In a plate cutter, each drive motor sits on a swinging plate, and a spring presses its pinion into a rack. The spring is held by a long M5 screw, and this part anchors that screw to the 12 mm plate beneath.

Requirements, with the datum where the part's upright axis meets the plate:
- The M5 spring screw lies parallel to the plate, 22 mm above it, and crosses the axis.
- It pulls with 65 N in use, and with 116 N when the motor is swung fully out of mesh.
- The motor plate's upright tab faces the part, 12 mm from the axis, and can swing 2 mm nearer.
- Fixing from below only, by one M5 x 20 countersunk screw through the plate.
- The screw must keep its setting under vibration.
- 600 a year.

The job is a threaded hole held 22 mm above a plate. A 30 mm length of 16 mm square free-cutting bar provides it, sawn, drilled and tapped twice, then zinc plated. The flat sides need no machining.

The 8 mm half width leaves 4 mm to the motor plate's tab at rest and 2 mm when the tab swings in.

The cross hole is tapped M5 through the full 16 mm, which gives the spring screw a long thread to be locked in. The base hole is threaded for 10 mm and drilled to 13 mm. The M5 x 20 screw enters by 8 mm. Between the base drilling and the cross thread 6.5 mm of steel remains.

The pull tries to tip the post: at worst 116 x 22 = 2,552 N·mm. Against the 8 mm from screw to edge this adds about 320 N to the base screw. Bending in the 16 mm square is about 4 MPa, so the stock size is set by the threads and not by strength.

The model, in CadQuery:

```python
"""Spring post."""

import cadquery as cq

SPRING_H = 22
POST_W = 16
POST_H = 30
CORE = {1.6: 1.25, 3: 2.5, 4: 3.3, 5: 4.2, 6: 5, 8: 6.8, 10: 9}

post = (
    cq.Workplane("XY")
    .box(POST_W, POST_W, POST_H, centered=(True, True, False))
    # Tapped blind from below: thread 10 deep, core drilled 13 deep
    .faces("<Z")
    .workplane(origin=(0, 0, 0))
    .cboreHole(CORE[5], 5, 10, 13)
    # Tapped right through
    .faces(">X")
    .workplane(origin=(0, 0, SPRING_H))
    .hole(5)
)

result = post
```
